The battery of a floor robot is pushed up into its bay from below and must not rattle.
- The pack weighs 410 g and measures 148 × 66 × 19.5 mm. Its edges along the 66 mm sides are rounded, so the flat of its top is 128.6 mm long.
- The cover's ribs hold it from below. Above it, 1.0 mm remains to the bay's flat roof, give or take a few tenths.
- From the bay's centre, a cable hole in the roof takes up x −70 to −58, y 20 to 30. It must stay free.
- The part stays in the bay when the battery is changed.
- Needed: 60,000 a year.

The gap varies by a few tenths, so the filler has to be soft enough to follow it without pressing hard on the cells. Foam does that, and a flat piece cut on a steel-rule die costs next to nothing in tooling.

It is 1.5 mm thick and is squeezed to 1.0 mm, by a third. If the gap grows to 1.3 mm, the foam still touches.

At 100 × 40 mm it stays on the flat of the pack, 14 mm short of the rounding at each end, and ends 8 mm before the cable hole. The corners have a 3 mm radius, so they don't lift. It is bonded to the roof, where it stays when the pack comes out.

The part in build123d (millimetres):

```python
"""Battery pad."""

import math
from build123d import *

DRAFT = 1


def outline(corners, inset=0):
    """A polygon of corners (x, y) or (x, y, radius), moved inward by inset."""
    if sum(a[0] * b[1] - a[1] * b[0] for a, b in zip(corners, [*corners[1:], corners[0]])) < 0:
        corners = corners[::-1]
    runs = []
    for k, corner in enumerate(corners):
        before, here, after = (Vector(*corners[(k + i) % len(corners)][:2]) for i in (-1, 0, 1))
        u, v = (here - before).normalized(), (after - here).normalized()
        turn = math.atan2(u.cross(v).Z, u.dot(v))
        inward = Vector(-u.Y - v.Y, u.X + v.X).normalized()
        here += inward * (inset / math.cos(turn / 2))
        r = max(corner[2] - math.copysign(1, turn) * inset, 0) if len(corner) > 2 and corner[2] else 0
        reach = r * abs(math.tan(turn / 2))
        runs.append((here - u * reach, here + inward * math.copysign(r / math.cos(turn / 2) - r, turn), here + v * reach))
    edges = []
    for (a, middle, b), (c, _, _) in zip(runs, [*runs[1:], runs[0]]):
        edges += [Edge.make_three_point_arc(a, middle, b)] if (b - a).length > 1e-6 else []
        edges += [Edge.make_line(b, c)] if (c - b).length > 1e-6 else []
    return Face(Wire(edges))


def corners_of(x0, x1, y0, y1, r=0):
    (x0, x1), (y0, y1) = sorted((x0, x1)), sorted((y0, y1))
    return [(x0, y0, r), (x1, y0, r), (x1, y1, r), (x0, y1, r)]


def prism(sketch, start, end, draft=DRAFT, on="Z"):
    if on == "Y":
        start, end = -start, -end
    solid = Solid.extrude(sketch.moved(Pos(0, 0, start)), (0, 0, end - start))
    if draft:
        sides = [f for f in solid.faces() if abs(f.normal_at().Z) < 0.5]
        solid = solid.draft(sides, Plane((0, 0, start), z_dir=(0, 0, end - start)), draft)
    return solid.moved({"X": Plane.YZ, "Y": Plane.XZ, "Z": Plane.XY}[on].location)


def pad(sketches, start, end, draft=DRAFT, on="Z", mode=Mode.ADD):
    add([prism(s, start, end, draft, on) for s in (sketches if isinstance(sketches, list) else [sketches])], mode=mode)


BATTERY_PAD = corners_of(-50, 50, -20, 20, 3)

with BuildPart() as part:
    pad(outline(BATTERY_PAD), 0, 1.5, 0)

result = part.part
```
